- Job: a rung of a welded floor-track frame. It ties two long beams together and carries cable equipment on its top.
- Beams: side walls 700 mm apart, from 105 to 305 mm above the floor. They are flat from 117 to 293 mm, with corners of 12 mm radius above and below. The rung is welded between them.
- Top face: 208 mm above the floor. A stiffening flat, 150 wide, is welded underneath.
- Datum: middle of the top face, x across the track, y along it.
- Cable duct: M6 screws at x = 58, y = ±25.
- Chain trough or plug bracket: M6 screws at x = −270 and −60, y = ±25. Not every rung uses every screw.
- Load: a rail pressed down with 40 kN stands 120 mm inboard of the frame's foot, so the rung sees up to 5 kN m of bending in the vertical plane.
- Indoors, painted with the frame.
- 160 a year.

The rung is a straight member in bending with a few threads on top, so stock tube sawn to 700 mm does the job. I choose 100 mm square S235 tube with 6 mm walls, which welds readily to the beams. Its bottom edge, 108 mm above the floor, meets their rounded corners, where the joint opens to about 4 mm; the weld must fill that groove before the flat goes on.

Its section modulus is about 63,300 mm³, so 5 kN m gives 79 MPa. At the tapped holes, which take 12 mm out of the top wall, it is about 86 MPa. The flat below lowers that further.

The six M6 threads go straight through the top wall. Six millimetres is one screw diameter of thread, enough for ducts and troughs that carry only cables, and it saves nuts inside a closed tube. All rungs of this kind get the full pattern of six, whichever screws they use. One drill jig then serves them all, and it doesn't matter which rung goes where.

The part in OpenSCAD (millimetres):

```openscad
// Trough cross member. The origin is the middle of the tube, 50 mm below the brief's datum on the top face.

$fn = 96;
eps = 0.5;

BEAM = 200;
BEAM_X = 450;
BEAM_IN = BEAM_X - BEAM / 2;
CROSS = 100;
CROSS_WALL = 6;
CROSS_CORNER = 10;
CROSS_SCREWS = [-25, 25];
CROSS_SCREW_SIZE = 6;
DUCT_X = 58;
TROUGH_X = -165;
TROUGH_SCREWS = [-105, 105];

module rounded_square(size, r) {
    offset(r = r)
        square(size - 2 * r, center = true);
}

module cross_holes() {
    for (x = [DUCT_X, for (s = TROUGH_SCREWS) TROUGH_X + s], y = CROSS_SCREWS)
        translate([x, y, CROSS / 2 - CROSS_WALL - eps])
            cylinder(d = CROSS_SCREW_SIZE, h = CROSS_WALL + 2 * eps);
}

module trough_cross_member() {
    difference() {
        rotate([90, 0, 90])
            linear_extrude(height = 2 * BEAM_IN, center = true)
                difference() {
                    rounded_square(CROSS, CROSS_CORNER);
                    rounded_square(CROSS - 2 * CROSS_WALL, CROSS_CORNER - CROSS_WALL);
                }
        cross_holes();
    }
}

trough_cross_member();
```
